The rider's index finger releases a gear by pulling this pad, which is fixed for good to a steel arm.

Coordinates in mm: x toward the handlebar, y inboard along it, z up; origin on the arm's pivot.
- The arm ends in an upright plate between y -28 and -26.5. It spans x -7 to 4.2 up to z 1.8. Above that it slopes in to a tongue from x -7 to 0.3, which ends at z 7.4 and has a 1.5 hole at x -3.35, z 5.1.
- The finger comes from the grip, on the -y side, and pulls toward +x with up to 40 N; the arm swings 21 degrees.
- The shifter's body ends at y -21, but the head of a plug, 6.5 across at x 15, z 3.5, stands out to y -21.8; keep clear of both.
- Comfortable with wet or gloved fingers, no sharp edges; sun, rain and salt.
- 300,000 a year.

A finger needs a broad, rounded face, which sheet steel can't give. The pad is therefore PA6-GF30 moulded straight over the arm's tongue, with no fastener to loosen; plastic through the tongue's hole locks it.

The sleeve round the tongue is 4.2 mm thick, which leaves 1.35 mm of plastic on each face of the 1.5 mm plate. It stays over 2 mm clear of the shifter's body and the plug, even at full pull.

From the sleeve a blade sweeps toward the grip, 1.3 mm outboard for each millimetre toward the bar, so it meets the finger where it already lies. The blade is 23 mm tall, which suits hands at different heights. One side is dished, about 0.4 mm deep, and the whole rim is rounded. The dish is this shallow and lies well in from the rim so that the lip round it has a radius of at least 0.5 mm all the way round. A deeper dish, nearer the rim, would leave only about 0.15 mm along the edge nearest the grip, and under 0.4 mm at the blade's top and bottom, which is sharp to a finger. The sleeve's edges have 0.9 mm radii.

The mould's parting follows the blade's sweep, so both faces release.

CAD program (FreeCAD, mm):

```python
"""Trigger pad."""

import math

import FreeCAD as App
import Part
from FreeCAD import Vector

PLATE = 1.5
TRIGGER_Z = -4.7
SPRING_HOLE = 1.5
ARM_X, UPRIGHT_Y, TONGUE_X, TONGUE_Z = (-7, 4.2), -26.5, 0.3, 7.4  # the trigger arm
BEND_R = 2.3  # the least that this steel bears
BLADE_Y, BLADE_SWEEP = UPRIGHT_Y - 2.5, 1.3  # the blade leaves the sleeve and sweeps toward the grip
BLADE_RIM = [(-0.9, 11.2), (0, 15.7), (1.9, 19.9), (3.7, 21.7), (6, 21.6), (7.6, 20.2), (8.3, 16.5), (8.6, 12), (9.9, 8.8),
             (11.4, 6.3), (11.7, 2.5), (11.2, -0.9), (8.3, -1.5), (6.2, 0.4), (3.1, 2.7), (0, 4.5), (-0.9, 7.5)]
# Well in from the rim, most of all toward the grip, where the sweep makes the edge acute
BLADE_DISH = [(1.2, 11.5), (2.2, 15.2), (3.8, 18.8), (4.5, 19.6), (5.4, 19.5), (5.7, 18.6), (5.6, 16.1), (5.9, 11.6), (7.4, 8),
              (8.8, 5.8), (9, 2.8), (9, 1.1), (8.2, 0.7), (7.4, 2.1), (5, 5.6), (3, 8), (1.7, 9.6)]
SLEEVE, SLEEVE_T = [(-8, 4), (1.6, 4), (1.6, 9.4), (-8, 8.3)], 4.2  # 1 mm of plastic round the arm's edge
SLEEVE_SEAM = [(-3.6, 9), (-3.3, 6), (-2.2, 4)]
LOFT_STEPS = 32


def bezier(points, t):
    """The point at t on a plane Bezier curve."""
    n = len(points) - 1
    shares = [math.comb(n, i) * t**i * (1 - t) ** (n - i) for i in range(n + 1)]
    return tuple(sum(s * p[axis] for s, p in zip(shares, points)) for axis in (0, 1))


def cushion(place, rim, *sides):
    """A pad with a smooth rim. Each of its two sides, (middle, profile), curves from the rim to a flat middle
    along a Bezier profile of (share of the way, height); place(x, y, height) sets it in space."""
    count, faces = len(rim), []
    chord = [math.dist(rim[k], rim[(k + 1) % count]) for k in range(count)]

    def span(ring, k):
        a, b, c, d = (ring[(k + i) % count] for i in (-1, 0, 1, 2))
        curve = Part.BezierCurve()
        curve.setPoles([
            b,
            b + (c - a) * (chord[k] / 3 / (chord[k - 1] + chord[k])),
            c - (d - b) * (chord[k] / 3 / (chord[k] + chord[(k + 1) % count])),
            c,
        ])
        return curve.toShape()

    for middle, profile in sides:
        rings = []
        for step in range(LOFT_STEPS + 1):
            share, height = bezier([(0, 0), *profile], step / LOFT_STEPS)
            ring = [place(x + (u - x) * share, y + (v - y) * share, height) for (x, y), (u, v) in zip(rim, middle)]
            rings.append(Part.Wire([span(ring, k) for k in range(count)]))
        loft = Part.makeLoft(rings, True, False, False, 8)
        faces += [face for face in loft.Faces if not isinstance(face.Surface, Part.Plane)]
        faces.append(Part.Face(rings[-1]))
    skin = Part.makeCompound(faces)
    skin.sewShape()
    return Part.makeSolid(skin.Shells[0])


def upright():
    """The trigger arm above its bend (x, z), with the tongue and hole that key the pad."""
    (left, right), foot = ARM_X, TRIGGER_Z + PLATE + BEND_R
    outline = [(left, foot), (right, foot), (right, 1.8), (TONGUE_X, 4), (TONGUE_X, TONGUE_Z), (left, TONGUE_Z), (left, foot)]
    wire = Part.makePolygon([Vector(x, UPRIGHT_Y, z) for x, z in outline])
    arm = Part.Face(wire).extrude(Vector(0, -PLATE, 0))
    corners = [e for e in arm.Edges if e.BoundBox.YLength > PLATE / 2 and e.BoundBox.ZMin > foot + 0.1]
    hole = Part.makeCylinder(
        SPRING_HOLE / 2, PLATE, Vector((left + TONGUE_X) / 2, UPRIGHT_Y, TONGUE_Z - 2.3), Vector(0, -1, 0)
    )
    return arm.makeFillet(0.8, corners).cut(hole)


def swept(x, z, h):
    return Vector(x, BLADE_Y - BLADE_SWEEP * x - h, z)


sleeve_y = UPRIGHT_Y - PLATE / 2 + SLEEVE_T / 2
sleeve_wire = Part.makePolygon([Vector(x, sleeve_y, z) for x, z in SLEEVE + SLEEVE[:1]])
sleeve = Part.Face(sleeve_wire).extrude(Vector(0, -SLEEVE_T, 0))
sleeve = sleeve.makeFillet(0.9, sleeve.Edges)
blade = cushion(swept, BLADE_RIM, (BLADE_DISH, [(0.03, -2.2), (0.4, -3.6), (1, -3.8)]),
                (BLADE_DISH, [(0.02, 1), (0.25, 2.3), (0.55, 3), (0.7, 2.7), (1, 1.9)]))  # the lip's radius is at least 0.5 mm


def on_joint(edge):
    """Whether an edge lies where the blade meets the sleeve."""
    if edge.Degenerated:
        return False
    point = Part.Vertex(edge.valueAt(edge.getParameterByLength(edge.Length / 2)))
    return all(body.distToShape(point)[0] < 0.005 for body in (sleeve, blade))


pad = sleeve.fuse(blade)
pad = pad.makeFillet(1, [edge for edge in pad.Edges if on_joint(edge)])

# a fine seam crosses the sleeve
seam_y = UPRIGHT_Y - (PLATE + SLEEVE_T) / 2
seam_points = [Vector(x, seam_y, z) for x, z in SLEEVE_SEAM]
seam_circle = Part.Circle(*seam_points)
centre, radius = seam_circle.Center, seam_circle.Radius
outer, inner = ([centre + (p - centre) * ((radius + side) / radius) for p in seam_points] for side in (0.15, -0.15))
seam_wire = Part.Wire([
    Part.Arc(*outer).toShape(),
    Part.LineSegment(outer[2], inner[2]).toShape(),
    Part.Arc(inner[2], inner[1], inner[0]).toShape(),
    Part.LineSegment(inner[0], outer[0]).toShape(),
])
seam = Part.Face(seam_wire).extrude(Vector(0, 0.2, 0))

result = pad.cut(seam).cut(upright())
Part.show(result)
```
